Where a servo's lead leaves its metal case, something must guard it from the edge and keep tugs off the solder joints. No pull figure is set.

The lead is a flat ribbon of three cores, each 1.3 mm across, lying level. It passes through an opening 4.8 mm wide and 2.8 mm high in a wall 0.8 mm thick. The case splits along the top edge of this opening, so the part can be laid in before closing. Directly behind the wall is a slot 7.4 mm wide and 1.5 mm deep along the lead; it reaches 2.5 mm above and below the opening's centre. Outside, the space is free. Expect vibration, some oil or grease, and -10 to +50 °C. We need 20,000 a year.

It has to grip, flex and stand grease, so it is NBR, pressed in a two-part mould with a blade that forms the way for the lead. That way is 3.9 × 1.3 mm, the size of the ribbon.

The neck fills the opening's width but is 3.1 mm high, 0.3 mm more than the opening. Closing the case squeezes the 1.8 mm of rubber above and below the lead by a sixth, and this grips the cores without a clamp.

Behind the wall an inner flange, 6.8 × 4.8 mm and 1.3 mm thick, hooks 1 mm past the opening on every side, so a tug on the lead pulls rubber against metal. It leaves 0.2 mm in the slot's depth. Outside, a flange 7.2 × 3.8 mm stops the grommet from being pushed in.

From there a snout tapers to 4.9 × 2.1 mm, so the lead bends gradually and not over an edge. It ends 3.1 mm from the case.

The model, in CadQuery:

```python
"""Grommet. Along x from the case's outer face; the neck stands above the seam until the case squeezes it."""

import cadquery as cq

CASE_L = 23
CUP_ROOM = (21.4, 10.4, 4.2)
NECK_W, NECK_H, NECK_L = 4.8, 2.8, (CASE_L - CUP_ROOM[0]) / 2
NECK_SQUEEZE = 0.3  # closing the case squeezes the rubber a sixth, which grips the lead
FLANGE, SNOUT_ROOT, SNOUT_TIP, SNOUT_L = (7.2, 3.8), (6, 3.5), (4.9, 2.1), 3.1  # width and height
FLANGE_T, GROMMET_R = 0.9, 0.3
KEEPER = 1
KEEPER_T = 1.3
KEEPER_R = 0.5
CORE_D = 1.3

snout_root = cq.Sketch().rect(*SNOUT_ROOT).vertices().fillet(GROMMET_R)
snout_tip = cq.Sketch().rect(*SNOUT_TIP).vertices().fillet(GROMMET_R)
snout = (
    cq.Workplane("YZ")
    .placeSketch(
        snout_root.moved(cq.Location(cq.Vector(0, 0, FLANGE_T))),
        snout_tip.moved(cq.Location(cq.Vector(0, 0, SNOUT_L))),
    )
    .loft()
)
flange = cq.Workplane("YZ").rect(*FLANGE).extrude(FLANGE_T).edges("|X").fillet(GROMMET_R)
neck = (
    cq.Workplane("YZ")
    .center(0, NECK_SQUEEZE / 2)
    .rect(NECK_W, NECK_H + NECK_SQUEEZE)
    .extrude(-NECK_L)
)
keeper = (
    cq.Workplane("XY")
    .box(KEEPER_T, NECK_W + 2 * KEEPER, NECK_H + 2 * KEEPER)
    .edges("|Z")
    .fillet(KEEPER_R)
    .translate((-NECK_L - KEEPER_T / 2, 0, 0))
)
core = cq.Workplane("YZ").slot2D(3 * CORE_D, CORE_D).extrude(SNOUT_L, both=True)

result = snout.union(flange).union(neck).union(keeper).cut(core)
```
